Robot navigation lidar, 130 g: it needs a seat at the front of the chassis.

Datum is the lidar's vertical axis at the underside of the 5 mm chassis plate. The plate has a notch there, 62 wide, open to the front and ending 26 behind the axis. M4 threads sit 42 to the left and right of the axis. The lidar's base is 44 × 44 and must stand 15 above the datum, with M3 threads at ±15 across and ±13 along.

The scan plane is 153 above the floor and should stay within half a degree of level; at that tilt the beam meets the floor 17.5 m away. Lidar and mount go in and out together from below, once the bottom tray is off. Indoor use, some damp. 2,000 a year.

Since everything comes from below, the feet go under the plate and the seat rises through the notch. That makes a hat section: two feet, two walls and a top 15 above the plate's underside.

The lidar weighs about 1.3 N, so strength decides nothing. I use 2 mm DC01, laser-cut and bent four times. The walls are 58 apart outside, which leaves 2 mm to the notch on each side. The bends' inside radius is 2 as well, so the flat of each foot begins right at the notch's edge: a larger radius would ride on it. The mount is 40 long, so each foot has a long seat against tilt: half a degree would need a gap of 0.35 mm over that length. What to inspect after bending is that the top lies parallel to the feet, both along and across.

Holes of 3.4 in the top take M3 screws from below into the lidar on the bench. Holes of 4.5 in the feet take the M4 screws, also from below. Two screws release the unit. It is zinc-plated against damp.

CAD program (build123d, mm):

```python
"""Lidar mount, drawn in the robot's coordinates: z = 0 is the floor, the front is toward -y, and the brief's datum lies at (0, -226, 84)."""

import math
from build123d import *

LIDAR_Y = -226
LOWER_Z = 84
LIDAR_Z, LIDAR_BOLTS, LIDAR_FEET = 99, [(x, y) for x in (-15, 15) for y in (-13, 13)], [(-42, LIDAR_Y), (42, LIDAR_Y)]


def path(points, close=False):
    """Edges through points (x, y) or (x, y, radius of that corner)."""
    spots, count, edges, ends = [Vector(*p[:2]) for p in points], len(points), [], []
    for k, (spot, point) in enumerate(zip(spots, points)):
        if len(point) < 3:
            ends.append((spot, None, spot))
            continue
        back, on = (spots[k - 1] - spot).normalized(), (spots[(k + 1) % count] - spot).normalized()
        half = math.acos(back.dot(on)) / 2
        a, b = (spot + way * (point[2] / math.tan(half)) for way in (back, on))
        ends.append((a, Edge.make_three_point_arc(a, spot + (back + on).normalized() * (point[2] / math.sin(half) - point[2]), b), b))
    for k, (_, arc, end) in enumerate(ends):
        edges += [arc] if arc else []
        if (close or k < count - 1) and (ends[(k + 1) % count][0] - end).length > 1e-6:
            edges.append(Edge.make_line(end, ends[(k + 1) % count][0]))
    return Wire(edges)


def outline(points, grow=0):
    """The face inside a closed path, grown or shrunk all round."""
    wire = path(points, close=True)
    face = Face(wire.offset_2d(grow, Kind.INTERSECTION) if grow else wire)
    return face if face.normal_at().Z > 0 else -face


def level(z):
    return Plane.XY.offset(z)


def front(y):
    """The plane at depth y, drawn as (x, z); it faces forward."""
    return Plane.XZ.offset(-y)


def bore(plane, at, d, start, end):
    """A plain round from start to end along the plane's normal."""
    return plane * Pos(*at, min(start, end)) * Solid.make_cylinder(d / 2, abs(end - start))


def strip(plane, points, thickness, span, radius=None):
    """Bent sheet: its middle line runs through points on the plane, and it spans along the plane's normal."""
    spots, radius, sides = [Vector(*p) for p in points], radius or thickness, []
    ways = [(b - a).normalized() for a, b in zip(spots, spots[1:])]
    for hand in (1, -1):
        line = []
        for spot, a, b in zip(spots, ways[:1] + ways, ways + ways[-1:]):
            corner = spot + Vector(-a.Y - b.Y, a.X + b.X) * (hand * thickness / 2 / (1 + a.dot(b)))
            turn = a.cross(b).Z * hand
            line.append((corner.X, corner.Y) + (() if abs(turn) < 1e-6 else (radius + thickness * (turn < 0),)))
        sides += line[::hand]
    return Solid.extrude(plane.offset(span[0]) * outline(sides), plane.z_dir * (span[1] - span[0]))


def holes(plane, start, end, *sets):
    """Plain holes along the plane's normal; each set is a diameter and its spots."""
    return [bore(plane, at, d, start, end) for d, spots in sets for at in spots]


foot, top = LOWER_Z - 1, LIDAR_Z - 1
with BuildPart() as mount:
    add(strip(front(LIDAR_Y), [(-50, foot), (-28, foot), (-28, top), (28, top), (28, foot), (50, foot)], 2, (-20, 20)))
    add(holes(level(LOWER_Z), -3, 25, (4.5, LIDAR_FEET), (3.4, [(x, LIDAR_Y + y) for x, y in LIDAR_BOLTS])), mode=Mode.SUBTRACT)

result = mount.part
```
